Needed: the body that holds 96 pipette tips upright, between a removable bottom plate and a loose lid. Heights are from the body's foot, plan positions from its centre.

- Tips: 12 × 8 at 9 mm. Each has six bearing faces reaching a 5.8 mm circle, a 4.7 mm cone below them, its point 35.5 mm lower and its rim 23.5 higher.
- Plate: floor at 0.5; lip 118.6 × 82.6 mm, 5 high, leaning in 2°. At x = ±45 it reaches y = ±41.5, with windows 12 long, upper edge at 1.85. Props 5 mm across end at 29.5, at x = ±9, ±27, ±45 and y = 0, ±27. A thumbnail pushes the plate off at the back.
- Lid: mouth 112 × 76 inside, 114 × 78 outside, leaning in 2°, 31 high inside.
- Load: 800 N on any row of twelve, one second.
- 121 °C steam, ethanol, bleach.
- 500,000 a year.

Two heights settle the shell. The deck's top at 38 mm keeps the points 2 mm off the floor. A ledge at 32 carries the lid and leaves 31 − 6 − 23.5 = 1.5 mm over the rims. Three tiers with 1.5 mm walls, open below, give an injection moulding in PP with a straight pull.

Holes of 4.9 mm clear the cone by 0.2 and leave 0.45 mm of deck under each bearing face. They have no chamfer, which would cut that seat away. Under the 1.5 mm deck, ribs 7 mm deep cross between the tips and end at 29.5, on the props. They are 1 mm thick at the root, two thirds of the wall, to limit sink marks.

Inside the long walls, four catches enter the plate's windows. They stand only 0.3 mm off the wall and have 45° backs, so they strip from the mould and release by hand. A notch 16 × 1.5 mm in the back foot admits the thumbnail.

The part in CadQuery (millimetres):

```python
"""Rack."""

from math import radians, tan
import cadquery as cq

COLUMNS, ROWS, PITCH = 12, 8, 9  # pitch 9, for multichannel pipettes
CONE_D = 4.7
RACK_LENGTH, RACK_WIDTH, CORNER_R, EDGE_R = 122, 86, 0.8, 0.4
TIERS = [(20, 2), (12, 8), (6, 1)]  # height and draft
LEDGE = 1.5
WALL, DRAFT = 1.5, 1
HOLE_D = CONE_D + 0.2
GRID_DEPTH, GRID_RIB = 7, 1  # ribs under the deck
CATCH_PITCH, CATCH_LENGTH, CATCH_PROUD = 90, 10, 0.35  # two inside each long wall snap into the bottom plate
CATCH_LEAD, CATCH_LAND = 1, 0.5  # heights of ramp and crest; the back slopes at 45 degrees and lets go when pulled
NOTCH_LENGTH, NOTCH_HEIGHT = 16, 1.5  # in the back wall's foot, for a thumbnail to push the plate off
RACK_HEIGHT = sum(height for height, _ in TIERS)
SKIRT_HEIGHT, SKIRT_DRAFT = TIERS[0]
SKIRT_Y = RACK_WIDTH / 2 - WALL  # inside, at the foot
CATCH_HEIGHT = CATCH_LEAD + CATCH_LAND + CATCH_PROUD


def tiers(wall=0):
    """The three tiers as a solid; with a wall, the room inside them."""
    inset, z = wall, 0
    steps = cq.Workplane()
    for height, draft in TIERS:
        start, slope = max(z - wall, 0), tan(radians(draft))
        back = inset - (z - start) * slope
        steps = steps.union(
            cq.Workplane("XY", origin=(0, 0, start))
            .rect(RACK_LENGTH - 2 * back, RACK_WIDTH - 2 * back)
            .extrude(z + height - wall - start, taper=draft)
        )
        inset, z = inset + height * slope + LEDGE, z + height
    steps = steps.edges("not #Z").fillet(CORNER_R)
    return steps.faces("|Z and (not <Z)").edges().fillet(EDGE_R)


def grid_rib():
    """The section of a rib, with a strip of the deck that it hangs from."""
    strip, root = 3 * GRID_RIB / 2, GRID_RIB / 2
    tip = root - GRID_DEPTH * tan(radians(DRAFT))
    return (
        cq.Sketch()
        .polygon([
            (-strip, 0), (-root, 0), (-tip, -GRID_DEPTH), (tip, -GRID_DEPTH),
            (root, 0), (strip, 0), (strip, WALL), (-strip, WALL), (-strip, 0),
        ])
        .vertices(cq.selectors.BoxSelector((-GRID_RIB, -1, -1), (GRID_RIB, 1, 1)))
        .fillet(EDGE_R)
    )


def rack_room():
    """The room inside the rack; ribs cross under the deck and make a square cell round each tip."""
    room = tiers(WALL)
    for plane, count in (("XZ", COLUMNS - 1), ("YZ", ROWS - 1)):
        ribs = (
            cq.Workplane(plane, origin=(0, 0, RACK_HEIGHT - WALL))
            .workplane(offset=-RACK_LENGTH / 2)
            .rarray(PITCH, PITCH, count, 1)
            .placeSketch(grid_rib())
            .extrude(RACK_LENGTH)
        )
        room = room.cut(ribs)
    return room


def catches():
    crest = SKIRT_Y - CATCH_PROUD
    return (
        cq.Workplane("YZ")
        .workplane(offset=(CATCH_PITCH - CATCH_LENGTH) / 2)
        .polyline([(SKIRT_Y, 0), (SKIRT_Y, CATCH_HEIGHT), (crest, CATCH_LEAD + CATCH_LAND), (crest, CATCH_LEAD)])
        .close()
        .extrude(CATCH_LENGTH)
        .mirror("YZ", union=True)
        .mirror("XZ", union=True)
    )


hole = cq.Solid.makeCone(HOLE_D / 2 + WALL * tan(radians(DRAFT)), HOLE_D / 2, WALL)
holes = (
    cq.Workplane("XY", origin=(0, 0, RACK_HEIGHT - WALL))
    .rarray(PITCH, PITCH, COLUMNS, ROWS)
    .eachpoint(lambda loc: hole.moved(loc))
)
notch = (
    cq.Workplane("XY")
    .center(0, SKIRT_Y)
    .rect(NOTCH_LENGTH, 3 * WALL)
    .extrude(NOTCH_HEIGHT, taper=SKIRT_DRAFT)
)

result = tiers().cut(holes).cut(rack_room()).union(catches()).cut(notch)
```
